4,000 of these half shells a year close the wheel drives of a small robot car. From the output axis (x toward the motor) and the joint plane, it carries a 5.4 mm acetal shaft with a 16.8 mm gear that ends 2.7 mm up and a shoulder 6.9 mm up, and a 2 mm steel pin at x 11.25 that reaches 8 mm up, whose gear ends at 3.5 mm. It holds half of a flat-sided motor, 20.1 x 15.1 mm, with its face at x 25.5, a 6.1 mm boss and a 6.15 mm pinion. The case is 22.5 mm wide; this half is 9.4 mm deep, with M3 bolts at x 20, y ±8.75. The other half takes 1.7 mm screws at x 22.6, y ±5.3, and has 1.6 mm locating holes at x 23.5, y ±8.9 and x -8.4, y ±8.6. A strap with a 4 x 5.6 mm window hooks on at x 31.5. The shaft turns at up to 2,280 rpm and presses with 44 N at worst.

I mould it in ABS, parted at the joint plane so that a plain two-plate mould does. The case's walls are 1.3 mm; they thin to about 1 mm round the motor and to 0.65 mm outside the bolts. They have 1° of draft, the cored holes 0.6° and the lug 0.5°; the pegs, the tab, the shaft's bearing and the 2 mm screw holes have none, being 3 mm long at most.

Left solid, the two front corners, beside the bolts, would be nearly 4 mm thick, three times the walls, and would sink and slow the moulding. So I core them from outside as the rear corners are: 1.6 mm holes at x 23.5, y ±8.9, ending 1.3 mm short of the joint plane. At the thinnest they leave 0.9 mm of wall, toward the bolts.

The shaft runs directly in a 5.6 mm hole, greased. A boss lengthens this bearing to 2.3 mm and stops 0.2 mm short of the shaft's shoulder. At worst it sees 44 / (5.4 × 2.3) = 3.5 MPa. The gear pin sits in a blind, tapered hole, so it can't walk out; its boss leaves the gear 0.2 mm of end play.

The motor's cradle has 0.1 mm of play round the can and 0.05 mm at the flats, which take the motor's torque. A 6.2 mm hole seats the motor's boss and just lets the pinion through; the passage behind it is 6.8 mm, so the motor draws out whole.

Two 1.4 mm pegs at opposite corners set the halves to each other. The screw heads sink into 3.6 mm bores, clear of whatever the case is bolted to. The strap's lug is 2 x 4.6 mm and 3 mm high. A small tab with a hole stands at the rear.

The model, in build123d:

```python
"""Outer gearbox shell."""

import math
from build123d import *

SIDES = (1, -1)  # the two signs of y
UP = (Align.CENTER, Align.CENTER, Align.MIN)
DOWN = (Align.CENTER, Align.CENTER, Align.MAX)
DRAFT, PIN_DRAFT = 1, 0.6
BOX_T, BOX_W, BOX_REAR, BOX_FRONT, BOX_CORNER, BOX_EDGE = 18.8, 22.5, -11, 25.8, 2.5, 0.6
BOX_WALL, ROOT_FILLET, PARTITION_X = 1.3, 0.4, 24
NECK_R, NECK_FLAT, NECK_END = 11.1, 8.7, 36.7
LUG_X, LUG_L, LUG_W, LUG_H = 31.5, 2, 4.6, 3
TAB_X, TAB_W, TAB_T, TAB_HOLE = -14, 5.4, 3, 2.6
BOLT_X, BOLT_Y, BOLT_HOLE = 20, 8.75, 3.2
SHELL_SCREW, SHELL_SCREW_SEAT = (22.6, 5.3), 3
SHELL_CLEAR = 2
SHELL_BORE = 3.6
PEG_FRONT, PEG_REAR, PEG_D, PEG_L, PEG_HOLE = (23.5, 8.9), (-8.4, 8.6), 1.4, 2, 1.6
SHAFT_D = 5.4
SHOULDER_Z = 6.9
RUN, END_PLAY = 0.2, 0.2  # moulded running fits, greased
MODULE = 0.5
SPUR_TEETH = 13
OUTPUT_TEETH = 32
IDLER_X = MODULE * (SPUR_TEETH + OUTPUT_TEETH) / 2
SPUR_TOP = 3.5
PINION_L = 3.8
PINION_WAY_D = 6.8
GEAR_PIN_D = 2
GEAR_PIN_L = 16
MOTOR_X = 25.5
MOTOR_R = 10.05
MOTOR_FLAT = 7.55
MOTOR_BOSS_D = 6.1
MOTOR_SHAFT_OUT = 9.5  # size 130, from the can's face
PINION_X = MOTOR_X - MOTOR_SHAFT_OUT


def mirrored(points):
    return [(x, -y) for x, y in reversed(points)]


def nearest(corners, point):
    return corners.sort_by_distance((*point, 0))[0]


BOLTS = [(BOLT_X, s * BOLT_Y) for s in SIDES]
SHELL_SCREWS = [(SHELL_SCREW[0], s * SHELL_SCREW[1]) for s in SIDES]


def can_section(r, flat):
    """The flat-sided section of a size 130 motor; u is the gearmotor's y, v its z."""
    with BuildSketch() as section:
        Circle(r)
        Rectangle(3 * r, 2 * flat, mode=Mode.INTERSECT)
    return section.sketch


def leaning(x, way):
    """A cross plane at x that leans by the draft, toward +x (way 1) or -x as it rises."""
    lean = math.radians(DRAFT)
    return Plane((x, 0, 0), x_dir=(0, 1, 0), z_dir=(math.cos(lean), 0, -way * math.sin(lean)))


def shell_room(pin_boss):
    """The hollow of a half shell, open at the parting z = 0. pin_boss: the height at which the gear pin's boss ends."""
    floor = BOX_T / 2 - BOX_WALL
    rear, side = BOX_REAR + BOX_WALL, BOX_W / 2 - BOX_WALL
    bolt_wall, screw_wall = BOLT_HOLE / 2 + 1, SHELL_BORE / 2 + 0.8
    half = [(PARTITION_X, SHELL_SCREW[1] - screw_wall), (SHELL_SCREW[0] - screw_wall, SHELL_SCREW[1] - screw_wall), (SHELL_SCREW[0] - screw_wall, BOLT_Y - bolt_wall), (BOLT_X - bolt_wall, BOLT_Y - bolt_wall), (BOLT_X - bolt_wall, side), (PEG_REAR[0] + 1.8, side), (PEG_REAR[0] + 1.8, PEG_REAR[1] - 1.8), (rear, PEG_REAR[1] - 1.8)]
    with BuildPart() as room:
        with BuildSketch() as plan:
            Polygon(*half, *mirrored(half), align=None)
            bosses = [half[1], half[3], half[6]]
            fillet([nearest(plan.vertices(), p) for p in bosses + mirrored(bosses)], 1.6)
        extrude(amount=floor, taper=DRAFT)
        fillet(room.faces().sort_by(Axis.Z)[-1].edges(), ROOT_FILLET)
        with Locations((0, 0, SHOULDER_Z + END_PLAY)):
            Cylinder(SHAFT_D / 2 + 1.5, floor, align=UP, mode=Mode.SUBTRACT)  # bearing of the output shaft
        with Locations((IDLER_X, 0, pin_boss)):
            Cone(2.1, 2.3, floor, align=UP, mode=Mode.SUBTRACT)
        extrude(leaning(MOTOR_X - 0.15, 1) * can_section(MOTOR_R + 0.1, MOTOR_FLAT + 0.05), NECK_END - MOTOR_X + 1, dir=(1, 0, 0))  # cradle for a size 130 motor
        with Locations((PARTITION_X + 1, 0, 0)):
            Cylinder(MOTOR_BOSS_D / 2 + 0.05, 2.6, rotation=(0, 90, 0))
        with BuildSketch(leaning(PARTITION_X, -1)):
            Circle(PINION_WAY_D / 2)
        extrude(amount=PARTITION_X - PINION_X - PINION_L + 1, dir=(-1, 0, 0))  # between the screws' bosses
        split(bisect_by=Plane.XY)
    return room.part


def core_pin(d, length, grows):
    """A cored hole that is d across at z = 0 and grows (1) or narrows (-1) by its draft as it rises."""
    with BuildPart() as pin:
        Cone(d / 2, d / 2 + grows * length * math.tan(math.radians(PIN_DRAFT)), length, align=UP)
    return pin.part


def shell(pin_boss):
    """What both half shells share."""
    bolt_hole = core_pin(BOLT_HOLE, BOX_T / 2, 1)
    with BuildPart() as half:
        with BuildSketch():
            with Locations(((BOX_REAR + BOX_FRONT) / 2, 0)):
                RectangleRounded(BOX_FRONT - BOX_REAR, BOX_W, BOX_CORNER)
        extrude(amount=BOX_T / 2, taper=DRAFT)
        fillet(half.faces().sort_by(Axis.Z)[-1].edges(), BOX_EDGE)
        extrude(leaning(NECK_END, -1) * can_section(NECK_R, NECK_FLAT), NECK_END - PARTITION_X + 1.5, dir=(-1, 0, 0))
        split(bisect_by=Plane.XY)
        with BuildSketch(Plane.XY.offset(NECK_FLAT - 0.2)):
            with Locations((LUG_X, 0)):
                RectangleRounded(LUG_L, LUG_W, 0.5)
        extrude(amount=LUG_H + 0.2, taper=DRAFT / 2)
        with BuildSketch():
            with Locations(((TAB_X + BOX_REAR - TAB_W / 2 + 1) / 2, 0)):
                RectangleRounded(BOX_REAR + 1 - TAB_X + TAB_W / 2, TAB_W, 0.8)
        extrude(amount=TAB_T / 2)
        add(shell_room(pin_boss), mode=Mode.SUBTRACT)
        for places, d in (([(0, 0)], SHAFT_D + RUN), ([(TAB_X, 0)], TAB_HOLE)):
            with Locations(*places):
                Hole(d / 2)
        with Locations(*BOLTS):
            add(bolt_hole, mode=Mode.SUBTRACT)
    return half.part


OUTER_PIN_BOSS = SPUR_TOP + END_PLAY

pin_seat, head_room, coring = core_pin(GEAR_PIN_D + 0.25, GEAR_PIN_L / 2 + END_PLAY, -1), core_pin(SHELL_BORE, BOX_T / 2, 1), core_pin(PEG_HOLE, BOX_T / 2, 1)
with BuildPart() as half:
    add(shell(OUTER_PIN_BOSS))
    with Locations((IDLER_X, 0)):
        add(pin_seat, mode=Mode.SUBTRACT)
    with Locations(*[(x, y, SHELL_SCREW_SEAT) for x, y in SHELL_SCREWS]):
        Hole(SHELL_CLEAR / 2)
        add(head_room, mode=Mode.SUBTRACT)
    with Locations(*[(x, s * y, BOX_WALL) for x, y in (PEG_FRONT, PEG_REAR) for s in SIDES]):  # solid corners would sink
        add(coring, mode=Mode.SUBTRACT)
    with Locations(PEG_FRONT, *mirrored([PEG_REAR])):
        Cylinder(PEG_D / 2, PEG_L, align=DOWN)
    chamfer(half.edges().group_by(Axis.Z)[0], 0.3)

result = half.part
```
